Beside the slot in a mitre saw's aluminium table, a replaceable strip holds up the timber close to the blade, and one design must serve on both sides. Measured from the line of cut, each side has a recess 3 mm deep and 336.6 mm long that ends 21.8 mm out, with solid table under it only from 11 mm outwards and threads for M4 countersunk screws 15.5 mm out, at mid-length and 145 mm either way; the blade cuts 2 mm wide and tilts up to 48° each way about the line of cut at the table surface. The strip must stay flush under 150 N spread along it, from −10 to 40 °C, and the yearly need is 40,000.

A blade tilted 48° takes up 1 / cos 48° = 1.5 mm each side of the line at the surface, so I bring the strip's edge to 3 mm. Lower down the blade wanders out: 3 mm below the surface it reaches 3 × tan 48° + 1.5 = 4.8 mm and would cut into a square edge. The underside is therefore bevelled back to 5.5 mm.

The strip is injection moulded in ABS, 336 × 18.5 × 3 mm. It is the same end for end, so turning it round makes it fit the other side. Even with all 150 N on its free edge, 8 mm out from the support, the bending stress is only about 2.4 MPa.

ABS grows more than aluminium, by about 0.3 mm over 145 mm and 30 °C. The middle hole fixes the strip, and the end holes are slots with 0.5 mm of play each way. All three are countersunk to keep the screws below the timber.

CAD program (FreeCAD, mm):

```python
"""Kerf strip, top face up. Origin: the middle screw's axis, at the underside; the line of cut is at y = -15.5.
KERF_X is measured along the cut from the axis on which the table turns, KERF_Y outwards from the line of cut."""

import math

import FreeCAD as App
import Part
from FreeCAD import Vector

KERF_X, KERF_Y, KERF_T = (-14, 154, 322), (3, 15.5, 21.5), 3
KERF_PLAY = 0.5  # the middle screw fixes a strip; slots at its ends let it grow so much each way
KERF_SCREWS = [(KERF_X[1] + x, s * KERF_Y[1]) for x in (-145, 0, 145) for s in (-1, 1)]

half, ends = KERF_X[2] - KERF_X[1], [x - KERF_X[1] for x, y in KERF_SCREWS if y > 0 and x != KERF_X[1]]
front, back = KERF_Y[0] - KERF_Y[1], KERF_Y[2] - KERF_Y[1]


def rounded(centres, radius, z):
    """Closed wire at height z: arcs about the centres, given counterclockwise, joined by tangent lines."""
    arcs = []
    for i, (x, y) in enumerate(centres):
        x0, y0 = centres[i - 1]
        x1, y1 = centres[(i + 1) % len(centres)]
        start = math.degrees(math.atan2(y - y0, x - x0)) - 90
        end = math.degrees(math.atan2(y1 - y, x1 - x)) - 90
        if end < start:
            end += 360
        arcs.append(Part.makeCircle(radius, Vector(x, y, z), Vector(0, 0, 1), start, end))
    edges = []
    for i, arc in enumerate(arcs):
        following = arcs[(i + 1) % len(arcs)]
        edges += [arc, Part.makeLine(arc.Vertexes[-1].Point, following.Vertexes[0].Point)]
    return Part.Wire(edges)


corners = [
    (-half + 2, front + 2),
    (half - 2, front + 2),
    (half - 2, back - 2),
    (-half + 2, back - 2),
]
inset = KERF_T * math.tan(math.radians(1))
strip = Part.makeLoft([rounded(corners, 2 - inset, 0), rounded(corners, 2, KERF_T)], True, True)

profile = Part.makePolygon([
    Vector(-half - 1, front - 0.5, KERF_T - 0.5),
    Vector(-half - 1, front - 0.5, 0),
    Vector(-half - 1, front + 2.5, 0),
    Vector(-half - 1, front - 0.5, KERF_T - 0.5),
])
bevel = Part.Face(profile).extrude(Vector(2 * (half + 1), 0, 0))

result = strip.cut(bevel)
result = result.cut(Part.makeCone(2.2, 4.5, 2.3, Vector(0, 0, KERF_T - 2.3)))
result = result.cut(Part.makeCylinder(2.2, KERF_T))
for x in ends:
    centres = [(x - KERF_PLAY, 0), (x + KERF_PLAY, 0)]
    sink = Part.makeLoft([rounded(centres, 2.2, KERF_T - 2.3), rounded(centres, 4.5, KERF_T)], True, True)
    slot = Part.Face(rounded(centres, 2.2, 0)).extrude(Vector(0, 0, KERF_T))
    result = result.cut(sink).cut(slot)

Part.show(result)
```
